- Closes the output end of a 22 mm gearhead, carries the output bearing and bolts to a wall. Datum: the wall's contact face; plus is toward the gears. All hole patterns lie on an 18 mm circle.
- Wall: 2 mm thick, bore 14 mm; 2.2 mm holes at 0, 90, 180 and 270° for M2 × 5 screws from the far side, and one at −22.5° for clocking.
- Ring gear: front face at +3.7, recess 14.6 mm across and 1 mm deep. 2.2 mm holes at 45° and every 90° on; blind ones, 2.2 mm deep, at 22.5 and 202.5° for clocking.
- Four M2 × 22 pan-head screws clamp the case from the front. Heads are 3.5 × 1.3 mm and must stay below the datum.
- Bearing: 7 mm bush from −2.9 to +4.1, its 9 mm flange from +2.6.
- A 12.6 mm carrier turns from +4.85.
- Load: 0.57 N m; 4 N across the shaft at −7. An output blocked at full speed gives 2 N m and 14 N for a moment.
- 20,000 yearly.

Both faces carry locating features, and at 20,000 a year a zinc die casting gives nearly all of them in one shot. Only the bush's seat is reamed and the four M2 holes drilled and tapped.

A 13.9 mm pilot centres the cover in the wall, and a 14.5 mm spigot, 0.9 mm high, centres the ring. The pilot has two flats, 12 mm apart. Cast pins of 2.1 mm do the clocking, two into the ring and one into the wall, so no loose dowels are needed here. They are 1.7 mm long and end inside their holes.

The case screws' heads sit in open notches 2.3 mm deep, so they end 1 mm below the mounting face, with 1.4 mm of zinc under them. The bush's flange sits in a recess 2 mm deep. That leaves a reamed seat 4.6 mm long through flange and pilot together. The wall's screws find 3 mm of thread, and 0.57 N m asks only 16 N of each across its axis. The 2 N m of a blocked output asks 56 N for a moment. The screws have play in their holes, and the cast pin has less, so friction must carry this before the pin does: at 0.15 it takes 370 N of clamp from each screw. That is about 0.15 N m of tightening and 180 MPa in a 1.6 mm core, which steel bears.

The model, in build123d:

```python
"""Front cover."""

from math import cos, pi, radians, sin
from build123d import *

M2 = 2
M2_CLEAR = 2.2
DRAFT = 2
CASE_D = 22
COVER_T = 3.7
BOLT_R = 9  # the 22 mm gearhead face: four M2 on an 18 mm circle, pilot 14 x 2 with flats of 12
PILOT_D, PILOT_H, PILOT_FLATS, PILOT_PLAY = 14, 2, 12, 0.1
NOTCH_W, NOTCH_DEEP, CASE_SCREW_ANGLE = 3.8, 2.3, 45
RECESS_D = 14.6
SPIGOT_H = 0.9
SPIGOT_EDGE = 0.2
KEY_D = 2.1
KEY_H = 1.7
KEY_ANGLE = 22.5
LEAD_IN = 0.3
BUSH_D = 7
BUSH_L = 7
BUSH_AT = -2.9
BUSH_FLANGE_D = 9
BUSH_FLANGE_T = 1.5
BUSH_SHOULDER = BUSH_AT + BUSH_L - BUSH_FLANGE_T
FLANGE_RECESS = COVER_T + SPIGOT_H - BUSH_SHOULDER
UP = (Align.CENTER, Align.CENTER, Align.MIN)


def polar(r, angle):
    return r * cos(radians(angle)), r * sin(radians(angle))


def circle_of(r, count, angle=0):
    return [polar(r, angle + 360 * k / count) for k in range(count)]


def edges_at(part, z, radius, at=(0, 0)):
    """The round edges of that radius at that height, about Z or another spot."""
    return [e for e in part.edges().filter_by(GeomType.CIRCLE) if abs(e.radius - radius) < 0.05 and (e.arc_center - Vector(*at, z)).length < 0.01]


WALL_KEY, RING_KEYS = polar(BOLT_R, -KEY_ANGLE), circle_of(BOLT_R, 2, KEY_ANGLE)


def bushing_core():
    """The die's pin, which leaves stock for reaming."""
    return Solid.make_cone(BUSH_D / 2 - 0.25, BUSH_D / 2 - 0.42, PILOT_H + BUSH_SHOULDER, Plane.XY.offset(-PILOT_H))


as_cast = False

with BuildPart() as cover:
    # Pilot, flange and the spigot that enters the ring
    Cylinder((PILOT_D - PILOT_PLAY) / 2, PILOT_H, align=(Align.CENTER, Align.CENTER, Align.MAX))
    chamfer(cover.edges().group_by(Axis.Z)[0], LEAD_IN)
    Box(PILOT_FLATS, PILOT_D, 2 * PILOT_H, rotation=(0, 0, CASE_SCREW_ANGLE), mode=Mode.INTERSECT)
    Cone(CASE_D / 2 - 0.07, CASE_D / 2, COVER_T, align=UP)
    with Locations((0, 0, COVER_T)):
        Cylinder((RECESS_D - PILOT_PLAY) / 2, SPIGOT_H, align=UP)
    chamfer(cover.edges().group_by(Axis.Z)[-1], SPIGOT_EDGE)
    # Pins that clock it to the ring and to the wall
    with Locations(*[Pos(*spot, COVER_T) for spot in RING_KEYS], Location(WALL_KEY, (180, 0, 0))):
        Cone(KEY_D / 2, KEY_D / 2 - 0.03, KEY_H, align=UP)
    chamfer([e for e in cover.edges() if min(abs(e.center().Z - z) for z in (-KEY_H, COVER_T + KEY_H)) < 0.01 and e.length < pi * KEY_D and e.geom_type == GeomType.CIRCLE and e.radius < KEY_D], LEAD_IN)
    # Notches for the case screws' heads
    with BuildSketch():
        with PolarLocations(BOLT_R + NOTCH_W / 2, 4, CASE_SCREW_ANGLE):
            SlotCenterToCenter(NOTCH_W, NOTCH_W)
    extrude(amount=NOTCH_DEEP, taper=DRAFT, mode=Mode.SUBTRACT)
    with PolarLocations(BOLT_R, 4, CASE_SCREW_ANGLE):
        Cylinder(M2_CLEAR / 2, COVER_T, align=UP, mode=Mode.SUBTRACT)
    # Recess for the bushing's flange; its seat, cored and reamed; the mounting threads
    with Locations((0, 0, BUSH_SHOULDER)):
        Cone(BUSH_FLANGE_D / 2 + 0.2, BUSH_FLANGE_D / 2 + 0.3, FLANGE_RECESS, align=UP, mode=Mode.SUBTRACT)
    if as_cast:
        add(bushing_core(), mode=Mode.SUBTRACT)
    else:
        Cylinder(BUSH_D / 2, 4 * COVER_T, mode=Mode.SUBTRACT)
        chamfer(edges_at(cover, BUSH_SHOULDER, BUSH_D / 2), LEAD_IN)
        with PolarLocations(BOLT_R, 4):
            Cylinder(M2 / 2, COVER_T, align=UP, mode=Mode.SUBTRACT)

result = cover.part
```
